A welding manipulator's horizontal boom is a hollow beam, 2,520 mm long, 140 mm high and 120 mm wide, made as two halves that meet on its vertical middle plane. This is the half away from the column.

From the nose end, with heights from the boom's axis:

- The other half meets it along top and bottom. Rail pads, 35 mm wide, are welded centrally over both joints from 190 to 2,470 mm, and then machined.
- Two 12 mm clevis plates, which carry the welding head, are welded to the nose and run 200 mm back along the outside, at heights 58 to 70 above and below the axis. A 22 mm end plate is welded on the other end.
- Inside, a screw's tail bearing block is held by two M8 screws from outside, at 161 mm, heights ±15. Its foot is 51 mm from the axis, and about 3 mm of fitted packing goes behind it.
- Outside, a cable tray's web is held by six M6 screws at height 42: the first at 235 mm, then every 420 mm. They pass through slots in the web, 9 mm long, that lie along the boom.
- Load on the whole boom: 4.5 kN m of vertical bending at 2,130 mm. This half takes half of it.
- 20 a year are needed.

A half box of this length suits laser-cut plate folded twice on the press brake. S235 welds well to pads and end pieces.

The plate is 6 mm thick, with a 140 mm web and two 60 mm flanges. That puts its inner face 54 mm from the axis, which leaves the 3 mm for the packing. With 6 mm inner bend radii its section modulus is about 58,000 mm³, so 2.25 kN m gives 39 MPa. Deflection matters more than strength here.

The flanges end on the middle plane. Most of both seams therefore lies under the rail pads, which cover and back it.

Two 9 mm holes pass the bearing block's M8 screws. Six M6 threads go straight into the wall for the tray's web, so no nuts are needed inside a closed box.

The bearing block's holes are drilled after welding, measured from the machined pads. Drilled in the flat plate, they would move with the weld shrinkage. The web's threads may move a little, since slots in the web take that up.

The part in CadQuery (millimetres):

```python
"""Boom tray half. Its nose end is at x = -1620; y = 0 is the middle plane, and z = 0 the boom's axis."""

import cadquery as cq

CLEAR = {3: 3.4, 4: 4.5, 5: 5.5, 6: 6.6, 8: 9, 10: 11, 12: 13.5, 16: 17.5, 20: 22}  # ISO 273
FACED = 3  # stock on the seats of a weldment, for its bow (ISO 13920, class E)


def row(pitch, n):
    return [pitch * (k - (n - 1) / 2) for k in range(n)]


BOOM = dict(length=2380, width=12)
BEARING_FLOOR = 10
BOOM_TUBE = (120, 140, 6)
BOOM_X = (-1620, 900)
END_PLATE_T = 25 - FACED
BOOM_TAIL_SCREWS = (-15, 15)
TRAY_Z = 180
WEB_X = (-1535, 865)
WEB_SCREWS = [(x, 42 - TRAY_Z) for x in row(420, 6)]
WEB_AT = (sum(WEB_X) / 2, TRAY_Z)


def tail_thick(screw):
    return screw["width"] + 10


BOOM_SHOULDER = BOOM_X[1] + END_PLATE_T + BEARING_FLOOR
BOOM_TAIL_X = BOOM_SHOULDER - BOOM["length"] - tail_thick(BOOM) / 2


def boom_half():
    """The seams, at y = 0, lie mostly under the rail pads."""
    width, height, t = BOOM_TUBE
    length = BOOM_X[1] - BOOM_X[0]
    start = cq.Workplane("XY", origin=(BOOM_X[0], 0, 0))
    inside = (
        start.box(length, width / 2 - t, height - 2 * t, centered=(False, False, True))
        .edges("|X and >Y").fillet(t)
    )
    return (
        start.box(length, width / 2, height, centered=(False, False, True))
        .edges("|X and >Y").fillet(2 * t)
        .cut(inside)
    )


side_face = cq.Workplane("XZ", origin=(0, BOOM_TUBE[0] / 2, 0))

result = (
    boom_half()
    .copyWorkplane(side_face)
    .pushPoints([(BOOM_TAIL_X, z) for z in BOOM_TAIL_SCREWS])
    .circle(CLEAR[8] / 2)
    .cutBlind(BOOM_TUBE[2])
    .copyWorkplane(side_face)
    .pushPoints([(WEB_AT[0] + x, WEB_AT[1] + z) for x, z in WEB_SCREWS])
    .circle(6 / 2)
    .cutBlind(BOOM_TUBE[2])
)
```
